A panel for under a wheelchair's armrest, to keep the rider's hip and clothes away from the frame and the wheel. One per side, four a year, the same part on both.

The armrest is a 22 mm tube, bent down at both ends with a 44 mm centreline radius. Take the middle of its level part's axis as the datum. The two uprights are 130 mm ahead of it and 130 behind. Each has 3.3 mm pilot holes for 4.2 mm tapping screws, at 95 and 140 mm below the axis. The uprights end in sockets whose tops are 200 below.

On the left, a column stands inside the armrest, 27 to 73 mm ahead of the datum. Its face is only 4 mm from the uprights' inner sides. On the right, the joystick's strut is welded to the front of the front upright, 11 mm ahead of its axis and from 19 to 87 mm below the armrest's. It is 32 mm wide, so it reaches 5 mm further inward than the tube. The rider leans outward on the panel, and it gets wiped down.

Four millimetres between uprights and column leave room for a flat sheet and nothing more. I use 3 mm ABS, which clears the column by 1 mm, wipes clean and gives a little under a hip.

It goes on the inside of the uprights. A rider who leans on it then presses it against the tubes, and the screws only keep it in place.

The panel is 280 mm long, 10 mm past each upright's axis, and reaches from 18 to 160 mm below the armrest's axis. That stops 40 mm above the sockets and, on the right, 1 mm behind the joystick's strut. The upper corners have a 45 mm radius to follow the tube's bends, and the lower ones 14 mm so that nothing catches clothes.

Four 4.5 mm holes match the pilots. The shape is symmetrical, so one flat part without bends serves both sides. It is cut with a router, not a laser: under a laser ABS melts and burns, and gives off toxic fumes with hydrogen cyanide in them.

CAD program (build123d, mm):

```python
"""Side panel. X runs along the armrest and Y is up; the origin is the datum, moved 12.5 mm inward to the middle of the sheet."""

from build123d import *

ARM_SPAN = 260
PANEL_T, PANEL_SCREWS = 3, (-140, -95)
Z = Vector(0, 0, 1)
FOOT = (Align.CENTER, Align.CENTER, Align.MIN)
CUT = Mode.SUBTRACT


def outline(*corners, on=Plane.XY):
    """A polygon; a corner's third number is its radius."""
    with BuildSketch(on) as sketch:
        Polygon(*[c[:2] for c in corners], align=None)
        for c in corners:
            if len(c) > 2 and c[2]:
                fillet(sketch.vertices().sort_by_distance((*c[:2], 0))[0], c[2])
    return sketch.sketch


def boss(d, length, along, *spots, mode=Mode.ADD):
    with Locations(*[Plane(s, z_dir=along) for s in spots]):
        Cylinder(d / 2, length, align=FOOT, mode=mode)


def hole(d, depth, along, *spots):
    boss(d, depth, along, *spots, mode=CUT)


def cross_hole(d, span, along, *centres):
    hole(d, span, along, *[Vector(c) - along * span / 2 for c in centres])


reach = ARM_SPAN / 2 + 10
with BuildPart() as part:
    extrude(outline((-reach, -160, 14), (reach, -160, 14), (reach, -18, 45), (-reach, -18, 45)), PANEL_T / 2, both=True)
    cross_hole(4.5, PANEL_T, Z, *[(way * ARM_SPAN / 2, z, 0) for way in (-1, 1) for z in PANEL_SCREWS])

result = part.part
```
